The nose of a delivery robot's base needs a white shell, 600 a year, that a technician can draw off forwards. It continues the side shells across a 0.8 gap at y -94: 454 apart at the bottom edge, 80 above the floor; leaning in 2 degrees up to 193; then a small step and a sloping shoulder to 225, 36 in from the bottom edge. The front stands at y -366, round a base plate 446 x 724 with 93 corners. In the middle of the front sit two 14 mm ultrasonic sensors at x ±14, height 176; a 12 mm push button at height 125; and two trim bars with 3.2 mm pegs at x ±22, heights 108 and 142. Two radio aerials stick to its inside. Four ABS blocks, glued inside it at x ±80 in front and at y -135 on each side, stand on the base plate; an M4 screw from below holds each, and comes out before the shell is drawn off. It carries no load but knocks from carts and feet.

Aerials behind the wall rule out metal. At 600 a year I vacuum form the shell from ABS sheet: the tool has one side only, where an injection mould for a piece 454 wide and 272 deep would be far dearer.

Forming suits the given section. The 2 degree lean is the draft, and the step and shoulder stiffen a wall of 2.5 mm. The corners have a radius of 97, so the sheet isn't drawn thin there and the wall runs parallel to the base plate's corner. At the top the wall turns in to 42 mm from the outside, which gives the open edge a stiff rim. The rear is left open, so the shell slides off forwards.

The holes are cut after forming, square to the leaning wall: 14 for the sensors, 12.2 for the button and 3.4 for the pegs.

The model, in build123d:

```python
"""Front skirt. Built with z = 0 at its bottom edge, 80 above the floor; the heights of the holes are given from the floor."""

import math
from build123d import *

SIDES = (1, -1)
CLEAR = {3: 3.4, 4: 4.5, 5: 5.5, 6: 6.6, 8: 9, 12: 12.5}


def tan(degrees):
    return math.tan(math.radians(degrees))


SKIRT_W, SKIRT_L, SKIRT_R = 454, 732, 97
SKIRT_Z, SKIRT_H, SKIRT_WALL_H, SKIRT_DRAFT = 80, 145, 113, 2
SKIRT_STEP, SKIRT_LEDGE, SKIRT_SHOULDER, SKIRT_RIM = 5, 3, 36, 42
COVER_T = 2.5
SEAM_Y, SEAM_GAP = 94, 0.8
SONAR_X, SONAR_Z, SONAR_D = 14, 176, 14
BUTTON_Z, BUTTON_D = 125, 12
BAR_PEG_X = 22
BAR_ZS = (108, 142)


def on_skirt(turn, along, z):
    """A place on the skirt's outside (turn 0 front, 90 left, 180 rear): its z points out of the wall."""
    half = SKIRT_W / 2 if turn % 180 else SKIRT_L / 2
    return Rot(0, 0, turn) * Pos(along, (z - SKIRT_Z) * tan(SKIRT_DRAFT) - half, z) * Rot(90 - SKIRT_DRAFT, 0, 0)


def skirt_section(inset):
    """What the skirt encloses, in section: x = 0 at its lower outer edge, negative inward."""
    lean = SKIRT_WALL_H * tan(SKIRT_DRAFT)
    corners = [(-lean, SKIRT_WALL_H), (-lean - SKIRT_STEP, SKIRT_WALL_H + SKIRT_STEP), (-lean - SKIRT_STEP - SKIRT_LEDGE, SKIRT_WALL_H + SKIRT_STEP + 0.5), (-SKIRT_SHOULDER, SKIRT_H)]
    with BuildSketch() as section:
        Polygon((-80, SKIRT_H), (-80, -30), (30 * tan(SKIRT_DRAFT), -30), *corners, align=None)
        for corner, radius in zip(corners, (4, 3.5, 1.5, 10)):
            fillet(section.vertices().sort_by_distance((*corner, 0))[0], radius)
        if inset:
            offset(amount=-inset)
    return section.sketch


def skirt_wall():
    with BuildSketch() as wall:
        add(skirt_section(0))
        add(skirt_section(COVER_T), mode=Mode.SUBTRACT)
        Rectangle(SKIRT_RIM, SKIRT_H, align=(Align.MAX, Align.MIN), mode=Mode.INTERSECT)
    return wall.sketch


BAR_PEGS = [(0, s * BAR_PEG_X, z) for z in BAR_ZS for s in SIDES]
FRONT_SKIRT_HOLES = [(*at, CLEAR[3]) for at in BAR_PEGS] + [(0, s * SONAR_X, SONAR_Z, SONAR_D) for s in SIDES] + [(0, 0, BUTTON_Z, BUTTON_D + 0.2)]
drilled = FRONT_SKIRT_HOLES

x, y, seam = SKIRT_W / 2, SKIRT_L / 2, SEAM_Y + SEAM_GAP / 2
with BuildPart() as skirt:
    with BuildLine() as path:
        FilletPolyline((x, -seam), (x, -y), (-x, -y), (-x, -seam), radius=SKIRT_R)
    sweep(Pos(x, -seam) * (Plane.XZ * skirt_wall()), path.line)
    for turn, along, z, d in drilled:
        with Locations(Pos(0, 0, -SKIRT_Z) * on_skirt(turn, along, z)):
            Cylinder(d / 2, 4 * COVER_T, mode=Mode.SUBTRACT)

result = skirt.part
```
